- In a small gearmotor, this gear takes the motor's drive round a right angle and passes it on.
- Datum: its underside, on the axis of a fixed 2 mm steel pin on which it turns.
- Driver: an 8-tooth pinion, module 0.5, tip radius 2.55 mm. Its axis crosses the pin's at right angles, 4.2 mm up, and it reaches from 9.55 to 4.55 mm from the pin. Reduction here: 3:1.
- Driven: a 36-tooth wheel, module 0.5, profile shift -0.35, 11.25 mm away, from 3.0 to 5.2 mm up, tip radius 9.35 mm. Reduction: 4:1.
- Another gear turns on the same pin from 7.1 mm up and rests on this one.
- 3,830 rpm. At stall, before friction, 0.8 N on the first mesh and 2.2 N on the second.
- Greased once, for life. 4,000 a year.

The ratios set the teeth: 24 for the motor's pinion and 9 for the 36-tooth wheel. I put both on one acetal moulding, which slides well on steel and needs no bush.

The 24 teeth stand on the face of a 14.2 mm disc, between radii of 5.85 and 7 mm, well inside the driving pinion's reach. They are 0.95 mm high and top out at 2.45 mm, so the 36-tooth wheel passes over them with 0.55 mm to spare. The disc is 1.5 mm thick, which leaves 0.15 mm under the driving pinion's tips.

A 9-tooth pinion has weak roots, so I shift its profile by +0.35. That thickens them and matches the wheel's -0.35, keeping the 11.25 mm centres.

The pinion runs up to 7.05 mm, longer than its mesh needs, because its end also carries the gear above. The bore has 0.15 mm of play and leaves 0.7 mm of wall under the teeth.

CAD program (FreeCAD, mm):

```python
"""Crown gear. Face teeth for the motor pinion, round a long pinion that also carries the third gear."""

import math
import FreeCAD as App
import Part
from FreeCAD import Vector

PIN_D = 2
RUN_PLAY = 0.15
END_PLAY = 0.1
LEAD_IN = 0.3
MODULE, PRESSURE_ANGLE, TOOTH_THINNING, ROOT_R = 0.5, 20, 0.05, 0.1
CROWN_TEETH, CROWN_PINION = 24, (9, 0.35, 0.9)
CROWN_Z = 6
THIRD_Z = 13.1
CROWN_D, CROWN_T, CROWN_TOOTH_H = 14.2, 1.5, 0.95
CROWN_TOOTH = ((5.85, 1.05, 0.5), (7, 1.5, 0.35))  # radius, root width and tip width at each end


def polar(radius, angle):
    return Vector(radius * math.cos(math.radians(angle)), radius * math.sin(math.radians(angle)), 0)


def line(start, end):
    return Part.LineSegment(start, end).toShape()


def arc(start, middle, end):
    return Part.Arc(start, middle, end).toShape()


def spur(gear, gap_on_x=False):
    """The outline of an involute gear, with a tooth or a gap on +x."""
    teeth, shift, addendum = gear
    pitch_r, pressure = MODULE * teeth / 2, math.radians(PRESSURE_ANGLE)
    base_r, root_r, tip_r = pitch_r * math.cos(pressure), pitch_r + MODULE * (shift - 1.25), pitch_r + MODULE * (shift + addendum)
    thickness = MODULE * (math.pi / 2 + 2 * shift * math.tan(pressure)) - TOOTH_THINNING
    mid_r = (base_r + tip_r) / 2

    # The root fillets touch the root circle and the radial foot of each flank
    centre_r = root_r + ROOT_R
    foot_r = math.sqrt(centre_r ** 2 - ROOT_R ** 2)
    fillet_angle = math.degrees(math.asin(ROOT_R / centre_r))

    def half_angle(radius):
        roll = math.acos(min(base_r / radius, 1))
        return math.degrees(thickness / (2 * pitch_r) + math.tan(pressure) - pressure - math.tan(roll) + roll)

    edges = []
    for i in range(teeth):
        middle = (i + (0.5 if gap_on_x else 0)) * 360 / teeth

        def flank(side):
            """Root, fillet middle, foot, start, middle and tip of one flank."""
            foot_angle = middle + side * half_angle(base_r)
            centre_angle = foot_angle + side * fillet_angle
            centre = polar(centre_r, centre_angle)
            root, foot = polar(root_r, centre_angle), polar(foot_r, foot_angle)
            bisector = (root - centre) + (foot - centre)
            fillet_mid = centre + bisector * (ROOT_R / bisector.Length)
            return [root, fillet_mid, foot] + [polar(r, middle + side * half_angle(r)) for r in (base_r, mid_r, tip_r)]

        a, b = flank(-1), flank(1)
        next_root = polar(root_r, middle + 360 / teeth - half_angle(base_r) - fillet_angle)
        edges += [
            arc(a[0], a[1], a[2]),
            line(a[2], a[3]),
            arc(a[3], a[4], a[5]),
            line(a[5], b[5]),
            arc(b[5], b[4], b[3]),
            line(b[3], b[2]),
            arc(b[2], b[1], b[0]),
            arc(b[0], polar(root_r, middle + 180 / teeth), next_root),
        ]
    return Part.Face(Part.Wire(edges))


height = THIRD_Z - END_PLAY / 2 - CROWN_Z
sections = []
for radius, root, tip in CROWN_TOOTH:
    sections.append(Part.makePolygon([
        Vector(radius, -root / 2, CROWN_T),
        Vector(radius, root / 2, CROWN_T),
        Vector(radius, tip / 2, CROWN_T + CROWN_TOOTH_H),
        Vector(radius, -tip / 2, CROWN_T + CROWN_TOOTH_H),
        Vector(radius, -root / 2, CROWN_T),
    ]))
tooth = Part.makeLoft(sections, True, True)
crown = [tooth.rotated(Vector(0, 0, 0), Vector(0, 0, 1), (i + 0.5) * 360 / CROWN_TEETH) for i in range(CROWN_TEETH)]

gear = Part.makeCylinder(CROWN_D / 2, CROWN_T)
pinion = spur(CROWN_PINION, gap_on_x=True).extrude(Vector(0, 0, height))
gear = gear.fuse([pinion] + crown).removeSplitter()

sink_r = PIN_D / 2 + LEAD_IN
gear = gear.cut(Part.makeCylinder((PIN_D + RUN_PLAY) / 2, height))
gear = gear.cut(Part.makeCone(sink_r, 0, sink_r / math.tan(math.radians(60 / 2))))

result = gear
Part.show(result)
```
